Below a robot's hanging laser scanner there is a 7 mm gap to the sheet-metal floor, and this sill fills most of it so that objects pushed in from the front do not lodge there. The scanner's lowest part is a cap 31 mm across, centred 11 mm behind the sill's middle, and its window begins 18 mm above the floor and must stay unobstructed; the floor is 2 mm thick and has two 12.4 mm holes, 25 mm each side of the centreline. It carries no load, works indoors, and 400 are needed a year.

A gap of 7 mm has to be nearly closed without touching the scanner. I make the sill 5 mm high, which leaves 2 mm under the cap and keeps it 13 mm below the window. It is 76 mm wide, more than twice the cap, and 28 mm deep.

All four top edges have a 2.5 mm chamfer, so things slide over them and dust wipes off. Two 12 mm pegs, 2 mm long, drop into the floor's holes and end level with its underside. They place the sill while its adhesive sets, and no screw head shows in front of the scanner.

It is printed in PA12 powder. The part is small and unloaded, and 400 a year would not repay a mould.

The model, in CadQuery:

```python
"""Scanner sill."""

import cadquery as cq

SIDES = (-1, 1)
FLOOR_T = 2


def pairs(*points):
    return [(side * x, y) for x, y in points for side in SIDES]


SILL_SIZE = (76, 28, 5)
SILL_PEGS = pairs((25, 0))
SILL_PEG_D = 12

pegs = cq.Workplane("XY").pushPoints(SILL_PEGS).circle(SILL_PEG_D / 2).extrude(-FLOOR_T)

sill = (
    cq.Workplane("XY")
    .box(*SILL_SIZE, centered=(True, True, False))
    .faces(">Z")
    .edges()
    .chamfer(2.5)
    .union(pegs)
)

result = sill
```
